A gait trainer's thigh changes length by a tongue that slides between two rails. The front rail is wanted, at 200 a year. Heights are from the knee axis, and distances are forward of it.

1. Two side plates, 8 mm thick, stand 36.2 mm apart and are joined by the rails. Each is held by M5 × 20 screws at heights 44, 96 and 165, 18 mm forward.
2. 5 mm dowels, 50 mm long, reach into both plates at heights 62 and 191 and keep the plates' bearing bores in line.
3. The tongue's front runs 12 mm forward. At the longest thigh it presses with 1.8 kN from height 147 upward.
4. In front, a ball nut's flange, 40 mm across, comes back to 23.6 mm with the knee fully bent, at heights 72 to 88.
5. Free height: 26 to 218.

This rail is a slideway, a spacer between the side plates and the seat of their dowels, so its width has to be accurate. It is milled from 6061 flat bar to 36.2 mm wide, 12 mm thick and 188 mm long.

Its rear face guides the tongue. If the 1.8 kN falls on a 20 mm length, the rail bends between the plates by 1,800 × 36.2 / 8 = 8,100 N mm, or 17 MPa.

At that thickness the front face stands 24 mm forward, where the bent knee's ball nut would touch it. A relief 3 mm deep, 22 mm wide and from 67 to 91 mm high keeps at least 1.1 mm free. The tightest place, 1.2 mm, is at the relief's top edge, which the flange's upper rim passes with the knee bent by about 77°. Thinning the whole rail would weaken it where the tongue presses.

The dowel holes run right through and grip the pins. The M5 threads are 14 mm deep from each side.

The part in CadQuery (millimetres):

```python
"""Front thigh rail. y is the height from the knee axis; x points forward from the middle of the rail's thickness, which lies 18 mm forward of that axis."""

import cadquery as cq

PLATE_Z = {"hip": (32, 42), "knee": (18.1, 26.1)}
RAIL_T = 12
RAIL_TOP, RAIL_END = 215, 27
RAIL_SCREWS, RAIL_DOWELS, RAIL_DOWEL = (44, 96, 165), (62, 191), (5, 50)
RAIL_RELIEF_Y, RAIL_RELIEF_W, RAIL_RELIEF_DEPTH = (67, 91), 22, 3  # in the front rail, for the ball nut's flange with the knee bent
TAP_DRILL = {3: 2.5, 4: 3.3, 5: 4.2, 6: 5, 8: 6.8, 10: 8.5, 12: 10.2, 14: 12}
LEAD_IN = 0.5
PRESS = 0.02

half = PLATE_Z["knee"][0]
top = cq.Workplane("XY", origin=(0, 0, half))
bottom = cq.Workplane("XY", origin=(0, 0, -half))
dowel_d = RAIL_DOWEL[0] - PRESS
screws = [(0, y) for y in RAIL_SCREWS]

part = (
    cq.Workplane("XY")
    .box(RAIL_T, RAIL_TOP - RAIL_END, 2 * half)
    .translate((0, (RAIL_TOP + RAIL_END) / 2, 0))
)

# A bore that fits, with its lead-in.
part = (
    part.copyWorkplane(top)
    .pushPoints([(0, y) for y in RAIL_DOWELS])
    .cskHole(dowel_d, dowel_d + 2 * LEAD_IN, 90)
)

part = (
    part.copyWorkplane(top)
    .pushPoints(screws)
    .cboreHole(TAP_DRILL[5], 5, 14)
    .copyWorkplane(bottom)
    .pushPoints(screws)
    .circle(5 / 2)
    .cutBlind(14)
)

relief = (
    cq.Workplane("YZ", origin=(RAIL_T / 2 - RAIL_RELIEF_DEPTH, sum(RAIL_RELIEF_Y) / 2, 0))
    .rect(RAIL_RELIEF_Y[1] - RAIL_RELIEF_Y[0], RAIL_RELIEF_W)
    .extrude(RAIL_RELIEF_DEPTH)
    .edges("|X")
    .fillet(4)
)

result = part.cut(relief)
```
